Close the lower end of a robot's hollow ram and give its wrist a precise seat; 200 a year, in oil mist. Positions are (x forward, y sideways) in mm from the ram's centre. The ram is 40 × 80 outside, but where y > −18.5 its back steps in to x = −8 to clear a belt. Its cavity spans x = −3 to 16 and y = −36 to 36, less a solid corner where x < 6.5 and y > 27. The end face has M6 threads at (−10, −30) and (0, 33), and the 4 mm front wall has M4 clearance holes at y = ±31, 10 above the end. Below, the wrist plate needs M5 threads at x = ±19, y = 0 and 36, and two 5 mm dowels at (±19, 18). Seven hoses and cables of 4 mm pass around (4.5, 10). A hard stop brings 85 N m about the x axis.

The wrist's screws are 38 mm apart across a 40 mm ram. The front two would break out of its 4 mm wall, and the rear two lie 11 mm behind its stepped back, so none can be fixed there. A 12 mm flange, 48 × 86 mm, spreads out below the ram and gives them full threads.

Two M6 screws draw the flange against the ram's end. They are 63 mm apart in y, so the moment loads them with roughly 85 / 0.063 ≈ 1.35 kN, well inside their preload. Their heads are sunk so that the wrist plate lies flat.

A 20 mm plug follows the cavity with 0.3 mm of play, except at the front, where it bears on the wall and takes the two M4 screws. A 20 × 29 mm window with rounded corners lets the hoses through. The dowel holes are reamed to hold pressed pins. I mill it from a 6061-T6 block in three set-ups.

The model, in OpenSCAD:

```openscad
// Ram foot.

$fn = 96;
eps = 0.01;

LEAD = 0.5;  // lead-in chamfer
DOWEL_D = 5;
M4 = 4;
M4_PITCH = 0.7;
M6_CLEAR = 6.6;
M6_SPOT = 11;

RAM_D = 40;
RAM_W = 80;
RAM_WALL = 4;
// its back steps in for the belt, and one corner is solid for screws
RAM_STEP = -8;
RAM_BACK = 5;
RAM_BOSS = [6.5, 27];
RAM_BOSS_R = 3;

FOOT_T = 12;
FOOT_X = 24;
FOOT_Y = [-42, 44];
FOOT_PLUG = 20;
FOOT_SCREW = [31, 10];
HOSE_WINDOW = [[-8, 12], [-7, 22]];
FOOT_BOLTS = [[-10, -30], [0, 33]];  // two M6 draw the foot against the ram's end
FOOT_DOWELS = [for (s = [-1, 1]) [s * 19, 18]];
WRIST_SCREWS = [for (s = [-1, 1], y = [0, 36]) [s * 19, y]];

front = RAM_D / 2 - RAM_WALL;
play = 0.3;

module panel(u, v, r) {
    offset(r = r) offset(delta = -r)
        translate([u[0], v[0]]) square([u[1] - u[0], v[1] - v[0]]);
}

// Hole tools start at z = 0 and go in along +z.
module drill(d, depth) {
    translate([0, 0, -eps]) cylinder(d = d, h = depth + 2 * eps);
}

module ream(d, depth) {
    drill(d, depth);
    translate([0, 0, -eps])
        cylinder(d1 = d + 2 * (LEAD + eps), d2 = d, h = LEAD + eps);
}

// A blind tapped hole, drilled two pitches deeper.
module tap(m, pitch, depth) {
    core = m - pitch;
    deep = depth + 2 * pitch;
    rotate_extrude()
        polygon([
            [0, -eps], [m / 2, -eps], [m / 2, depth],
            [core / 2, depth], [core / 2, deep], [0, deep + 0.3 * core]
        ]);
}

module counterbore(spot, clear, sunk, depth) {
    drill(clear, depth);
    translate([0, 0, -eps]) cylinder(d = spot, h = sunk + eps);
}

// The ram's inside; play is taken off all but its front.
module ram_hollow(play = 0) {
    back = RAM_STEP + RAM_BACK + play;
    side = RAM_W / 2 - RAM_WALL - play;
    x = RAM_BOSS[0] + play;
    y = RAM_BOSS[1] - play;
    r_out = 2 + play;
    r_in = RAM_BOSS_R + play;
    offset(r = r_out) offset(delta = -r_out)
        offset(r = -r_in) offset(delta = r_in)
            polygon([
                [back, -side], [front, -side], [front, side],
                [x, side], [x, y], [back, y]
            ]);
}

// Opens the wall beside the boss, but stops level with it where the fillet begins.
module boss_screw_hole(d) {
    depth = front - RAM_BOSS[0] - play;
    fillet_end = RAM_BOSS[1] + RAM_BOSS_R - FOOT_SCREW[0];
    difference() {
        drill(d, depth);
        translate([-d, fillet_end - eps - d, depth]) cube([2 * d, d, 1]);
    }
}

difference() {
    union() {
        translate([0, 0, -FOOT_T])
            linear_extrude(FOOT_T) panel([-FOOT_X, FOOT_X], FOOT_Y, 2);
        translate([0, 0, -eps])
            linear_extrude(FOOT_PLUG + eps) ram_hollow(play);
    }

    translate([0, 0, -FOOT_T - eps])
        linear_extrude(FOOT_T + FOOT_PLUG + 2 * eps)
            panel(HOSE_WINDOW[0], HOSE_WINDOW[1], 6);

    translate([0, 0, -FOOT_T]) {
        for (p = WRIST_SCREWS) translate(p) drill(5, FOOT_T);
        for (p = FOOT_DOWELS) translate(p) ream(DOWEL_D, FOOT_T);
        for (p = FOOT_BOLTS) translate(p) counterbore(M6_SPOT, M6_CLEAR, 6.5, FOOT_T);
    }

    translate([front, -FOOT_SCREW[0], FOOT_SCREW[1]])
        rotate([0, -90, 0]) tap(M4, M4_PITCH, 10);
    translate([front, FOOT_SCREW[0], FOOT_SCREW[1]])
        rotate([0, -90, 0]) boss_screw_hole(4);
}
```
